We need the fixed contact of a six-speed rotary switch in a mains appliance. Datum: the front face of the plastic carrier, at the point where the wiper's track crosses.

A domed silver rivet, 3 mm across, sweeps over the contact sideways with about 0.6 N. Neighbouring contacts lie 4.7 mm away along the track; they must stay apart, yet the rivet must pass from one to the next without dropping between them. The face should stand 0.8 mm above the carrier.

The carrier is 2.2 mm thick, with a slot 1.0 x 2.9 mm centred 3 mm to one side of the track. At the front face the slot is widened by 0.7 mm toward the track, 0.8 mm deep, as room for a bend. A lead of 1.4 mm over its insulation is soldered on behind. The contact must not loosen when the lead is tugged or heated. It carries 2.1 A at 120 V. Six per mixer, 1,800,000 a year.

At 1.8 million a year this should be one stamped strip with no separate terminal. I take C260 brass, 0.8 mm thick, which stands at the wanted height by itself, conducts well and bends cleanly. It is silvered against tarnish under the light contact force.

The strip is 2.8 mm wide, which leaves 1.9 mm to the next contact along the track. The 3 mm rivet spans that gap, so it always touches at least one contact.

The strip lies flat for 3.8 mm across the track, then bends down through the slot with an inner radius of 0.8 mm. The tag reaches 7.2 mm below the carrier's face and has a 1.2 mm eye, so the lead can be hooked in before soldering and does not hang on solder alone.

Behind the carrier both edges of the tag are staked outward by 0.5 mm. That locks it without a rivet or glue that heat could soften.

The part in FreeCAD (millimetres):

```python
"""Contact. A strip that lies on the carrier and goes through it as a solder tag with an eye."""

import math

import FreeCAD as App
import Part
from FreeCAD import Vector

BOARD_FACE = -1
BOARD_BACK = -3.2
CONTACT_W = 2.8
CONTACT_T = 0.8
CONTACT_TOE, CONTACT_LEG, CONTACT_BEND, TAG_L, TAG_EYE = 2, 3, 0.8, 7.2, (5.7, 1.2)

staked = True

outer, inner, back = CONTACT_LEG + CONTACT_T / 2, CONTACT_LEG - CONTACT_T / 2, BOARD_BACK - BOARD_FACE
side = -CONTACT_W / 2
bend_centre = Vector(inner - CONTACT_BEND, side, -CONTACT_BEND)
diagonal = Vector(math.sqrt(0.5), 0, math.sqrt(0.5))

p1 = Vector(-CONTACT_TOE, side, 0)
p2 = Vector(inner - CONTACT_BEND, side, 0)
p3 = Vector(inner, side, -CONTACT_BEND)
p4 = Vector(inner, side, -TAG_L)
p5 = Vector(outer, side, -TAG_L)
p6 = Vector(outer, side, -CONTACT_BEND)
p7 = Vector(inner - CONTACT_BEND, side, CONTACT_T)
p8 = Vector(-CONTACT_TOE, side, CONTACT_T)
profile = Part.Wire([
    Part.makeLine(p1, p2),
    Part.Arc(p2, bend_centre + diagonal * CONTACT_BEND, p3).toShape(),
    Part.makeLine(p3, p4),
    Part.makeLine(p4, p5),
    Part.makeLine(p5, p6),
    Part.Arc(p6, bend_centre + diagonal * (CONTACT_BEND + CONTACT_T), p7).toShape(),
    Part.makeLine(p7, p8),
    Part.makeLine(p8, p1),
])
contact = Part.Face(profile).extrude(Vector(0, CONTACT_W, 0))
eye = Part.makeCylinder(TAG_EYE[1] / 2, 2, Vector(CONTACT_LEG - 1, 0, -TAG_EYE[0]), Vector(1, 0, 0))
contact = contact.cut(eye)

if staked:  # both edges are staked out behind the carrier
    stake = Part.makeBox(CONTACT_T, CONTACT_W + 1, 0.7, Vector(inner, -(CONTACT_W + 1) / 2, back - 0.7))
    notches = [
        Part.makeBox(CONTACT_T, 1, 0.7, Vector(inner, y - 0.5, back - 2 * 0.7))
        for y in (-CONTACT_W / 2, CONTACT_W / 2)
    ]
    contact = contact.fuse(stake).cut(notches).removeSplitter()

result = contact
Part.show(result)
```
